The hand grip of a coffee press plunger: the palm pushes it down with up to 100 N, and fingers lift it from beneath. This piece is the body; a separate polypropylene crown closes its top.

Take the lowest face as datum.
- At the bottom of the stroke that face lands on a flat collar, flat to 10 mm diameter, with a 4.9 mm hole for the rod.
- The steel rod is 4.5 mm, with its top 10 mm knurled to 4.8 mm. It ends at 13 mm with a 0.4 mm chamfer. It must not pull out or turn.
- The crown's rim, 20.1 mm across, rests at 21 mm. Under it is a band 19.6 mm across and 1.2 mm deep, meant to melt 0.3 mm a side into this piece. A pilot of 18.8 mm reaches down to 18.2 mm.

With its crown the grip may be 25.8 mm tall. It gets warm and wet, and should not feel hot. 100,000 a year.

Polypropylene keeps heat from the palm and welds to a crown of the same plastic. The body is an egg, 25 mm at its widest and 8 mm at the foot, so fingers find a slope to lift by. The mould parts at the widest line.

Solid, it would sink and cool slowly. The foot is too narrow for a core, so the hollow opens upward, with 2.5 to 3 mm of wall round it. A central boss takes the rod in a blind bore that tapers from 4.6 to 4.4 mm, where the knurl bites. The taper makes that bite uneven, so pull-out needs a test. The rod's end bears on the closed end of the bore: 100 N on a 3.7 mm circle is 9 MPa.

The mouth is 19.0 mm, which leaves the crown's band its 0.3 mm a side to melt. Above it, a 20.4 mm recess hides the crown's rim with 0.15 mm of play.

CAD program (CadQuery, mm):

```python
"""Knob."""

import math

import cadquery as cq

ROD_D = 4.5
KNOB_D, KNOB_FOOT, KNOB_WIDEST = 25, 8, 18.5
SHOULDER_R = 5.5
RECESS_D, RECESS_H = 5.2, 1
KNOB_GRIP, KNOB_SEAT, KNOB_BORE, KNOB_BOSS = 13, 3, ROD_D - 0.1, 8.6  # pressed on the rod's knurl
KNOB_WALL, KNOB_FLOOR, KNOB_MOUTH, KNOB_DRAFT = 2.5, 5.2, 19, 1.2  # cored from above, round a boss for the rod
CROWN_D = 20.4
CROWN_Z = 21
CROWN_SEAM = 22.6

FLANK_R = ((KNOB_D - KNOB_FOOT)**2 / 4 + KNOB_WIDEST**2) / (KNOB_D - KNOB_FOOT)


def on_arc(radius, z, wall=0):
    """Point at height z on an arc that is upright at the widest place, or a wall inside it."""
    return (KNOB_D / 2 - radius + math.sqrt((radius - wall)**2 - (z - KNOB_WIDEST)**2), z)


room = (
    cq.Workplane("XZ")
    .moveTo(0, KNOB_FLOOR)
    .lineTo(*on_arc(FLANK_R, KNOB_FLOOR, KNOB_WALL))
    .threePointArc(
        on_arc(FLANK_R, (KNOB_FLOOR + KNOB_WIDEST) / 2, KNOB_WALL),
        on_arc(FLANK_R, KNOB_WIDEST, KNOB_WALL),
    )
    .lineTo(KNOB_D / 2 - KNOB_WALL, CROWN_Z)
    .lineTo(0, CROWN_Z)
    .close()
    .revolve(360, (0, 0), (0, 1))
)
mouth = (
    cq.Workplane("XY", origin=(0, 0, CROWN_Z))
    .circle(KNOB_MOUTH / 2)
    .extrude(-CROWN_Z, taper=KNOB_DRAFT)
)
boss = (
    cq.Workplane("XY", origin=(0, 0, KNOB_GRIP + KNOB_WALL))
    .circle(KNOB_BOSS / 2)
    .extrude(-KNOB_GRIP, taper=-KNOB_DRAFT)
)
room = room.intersect(mouth).cut(boss)

crown = (
    cq.Workplane("XY", origin=(0, 0, CROWN_Z))
    .circle(CROWN_D / 2)
    .extrude(KNOB_WALL, taper=-KNOB_DRAFT)
)

# recess, lead-in and seat for the rod
seat = (
    cq.Workplane("XZ")
    .polyline([
        (0, 0), (RECESS_D / 2, 0), (RECESS_D / 2 - 0.05, RECESS_H), (ROD_D / 2 + 0.05, RECESS_H),
        (KNOB_BORE / 2, KNOB_GRIP - KNOB_SEAT), (KNOB_BORE / 2, KNOB_GRIP), (0, KNOB_GRIP),
    ])
    .close()
    .revolve(360, (0, 0), (0, 1))
)

knob = (
    cq.Workplane("XZ")
    .lineTo(KNOB_FOOT / 2, 0)
    .threePointArc(on_arc(FLANK_R, KNOB_WIDEST / 2), (KNOB_D / 2, KNOB_WIDEST))
    .threePointArc(
        on_arc(SHOULDER_R, (KNOB_WIDEST + CROWN_SEAM) / 2),
        on_arc(SHOULDER_R, CROWN_SEAM),
    )
    .lineTo(0, CROWN_SEAM)
    .close()
    .revolve(360, (0, 0), (0, 1))
    .cut(room)
    .cut(crown)
    .edges()
    .filter(lambda e: abs(e.Center().z - KNOB_FLOOR) < 0.01)
    .fillet(0.4)
    .cut(seat)
)

result = knob
```
